The cover of our oil tank closes on a flat nitrile gasket, 5 mm thick, which should be squeezed to 4 mm and no further. At every second M8 bolt we want a hard stop between the two steel flanges, so that the squeeze doesn't depend on the fitter.

Cover and flange have 9 mm bolt holes. The gasket is 28 mm wide; the bolt's axis lies 16 mm from its inner edge and 12 mm from its outer one. We cut the gasket's hole 1 mm larger than your part, and we want at least 5 mm of rubber left on either side of it.

It sits indoors at the rim of a tank whose oil reaches 85 °C. There are 14 per tank, so 2,800 a year. The tightening torque is still open: tell us what clamping force the stop will bear.

A plain steel ring round the bolt is enough: 12 mm outside, 9 mm inside and 4 mm high. It is sawn from tube with a 1.5 mm wall, so nothing has to be drilled or turned, then tumbled and zinc-plated.

The height is the squeezed thickness of the gasket. Once the flanges touch the ring, further tightening of its bolt loads steel and not rubber, and the gasket there stays at a squeeze of one fifth. The bolts between have no ring and can still bend the cover and squeeze the gasket further, so there the squeeze still depends on the fitter, which you don't want. These 14 bolts need the same ring, in the same 13 mm hole in the gasket: that makes 28 per tank, or 5,600 a year. As long as they have none, they must be tightened only until the flanges stand 4 mm apart there too.

The bore matches the flanges' bolt holes, and the bolt keeps the ring in place. With a 13 mm hole round it, the gasket keeps 9.5 mm of rubber on the inside and 5.5 mm on the outside. A ring of 14 mm would leave only 4.5 mm there.

The end face is π/4 × (12² - 9²) = 49 mm². At the 235 MPa yield of S235 it carries about 11.6 kN, so the torque of the bolts with a ring must be set to keep each one's clamping force below that.

CAD program (OpenSCAD, mm):

```openscad
// Gasket stop.

$fn = 96;

CLEAR_8 = 9;  // clearance hole for M8
GASKET_SET = 4;
GASKET_STOP_D = 12;
eps = 0.01;

difference() {
    cylinder(d = GASKET_STOP_D, h = GASKET_SET);
    translate([0, 0, -eps])
        cylinder(d = CLEAR_8, h = GASKET_SET + 2 * eps);
}
```
